Needed: 50 gear wheels a year for the third reduction of a model-car servo. A hardened pinion with 10 teeth of module 0.6, shifted by +0.4 and 6.3 mm wide, drives the wheel on 15 mm centres with 85 N at the teeth when the servo stalls. The wheel passes 1.02 N m on to a hardened steel spigot, 8 mm in diameter and 5.5 mm long, whose knurl measures 8.06 mm across its crests. Neighbouring wheels leave 6.5 mm of axial room, and a shaft of 11.6 mm diameter turns 19 mm from the axis. It runs greased at up to 111 rpm.

Centres of 15 mm at module 0.6 ask for 50 teeth in all, so the wheel has 40. Its shift is −0.4, which cancels the pinion's. The tips come to 24.72 mm and pass the neighbouring shaft by 0.84 mm.

With 5.5 mm of face and a factor of 4 for tooth form and notch, the roots see 85 / (5.5 × 0.6) × 4 = 103 MPa. That is low for steel, and the flanks are what asks for strength. I use 42CrMo4 bar sold at 30 HRC: it can still be turned, reamed and hobbed, and needs no furnace afterwards that would distort teeth or bore.

The wheel is a plain disc with an 8 mm bore. The spigot is harder, so its knurl cuts into the bore and carries the torque without a key. The face is as wide as the spigot is long and leaves 1 mm of the axial room free.

CAD program (FreeCAD, mm):

```python
"""Third wheel."""

import math
import FreeCAD as App
import Part
from FreeCAD import Vector

EDGE_BREAK = 0.3


class Gear:
    def __init__(self, module, teeth, shift, face, backlash):
        self.module = module
        self.teeth = teeth
        self.shift = shift
        self.face = face
        self.backlash = backlash


PRESSURE_ANGLE, SHIFT = 20, 0.4
WHEEL_BACKLASH = 0.04
THIRD_WHEEL = Gear(0.6, 40, -SHIFT, 5.5, WHEEL_BACKLASH)
GEAR_BREAK = 0.2
FINAL_SEAT_D = 8


def tip_d(gear):
    return gear.module * (gear.teeth + 2 + 2 * gear.shift)


def root_d(gear):
    return tip_d(gear) - 4.5 * gear.module


def half_section(points):
    """A lathe section from (radius, z) corners."""
    corners = [Vector(r, 0, z) for r, z in points]
    return Part.Face(Part.makePolygon(corners + corners[:1]))


def tooth_gaps(gear):
    """All the gaps of an involute gear; a tooth stands on +X."""
    alpha = math.radians(PRESSURE_ANGLE)
    base = gear.module * gear.teeth / 2 * math.cos(alpha)
    root = root_d(gear) / 2
    out = tip_d(gear) / 2 + 0.1 * gear.module
    at_base = (math.pi / 2 - 2 * gear.shift * math.tan(alpha) + gear.backlash / gear.module) / gear.teeth - (math.tan(alpha) - alpha)

    def flank(r, side):
        roll = math.acos(min(base / r, 1))
        angle = at_base + math.tan(roll) - roll
        return Vector(r * math.cos(angle), side * r * math.sin(angle), 0)

    start = max(base, root)
    radii = [start + (out - start) * (k / 5) ** 1.5 for k in range(6)]
    edges = []
    for side in (-1, 1):
        curve = Part.BSplineCurve()
        curve.interpolate([flank(r, side) for r in radii])
        edges.append(curve.toShape())
        if base > root:
            edges.append(Part.LineSegment(flank(root, side), flank(base, side)).toShape())
    for r in (root, out):
        edges.append(Part.Arc(flank(r, -1), Vector(r, 0, 0), flank(r, 1)).toShape())
    gap = Part.Face(Part.Wire(Part.sortEdges(edges)[0]))
    return [
        gap.rotated(Vector(0, 0, 0), Vector(0, 0, 1), (k + 0.5) * 360 / gear.teeth)
        for k in range(gear.teeth)
    ]


def wheel_section(gear, bore):
    r, b, t, c, w = tip_d(gear) / 2, bore / 2, GEAR_BREAK, EDGE_BREAK, gear.face
    return [(b + c, 0), (r - t, 0), (r, t), (r, w - t), (r - t, w), (b + c, w), (b, w - c), (b, c)]


gear = THIRD_WHEEL
section = wheel_section(THIRD_WHEEL, FINAL_SEAT_D)

# The seam of the turned blank lies in a gap, so that no tooth is split
blank = half_section(section).revolve(Vector(0, 0, 0), Vector(0, 0, 1), 360)
blank = blank.rotated(Vector(0, 0, 0), Vector(0, 0, 1), 180 / gear.teeth)
part = blank.cut([gap.extrude(Vector(0, 0, gear.face)) for gap in tooth_gaps(gear)])

result = part
Part.show(result)
```
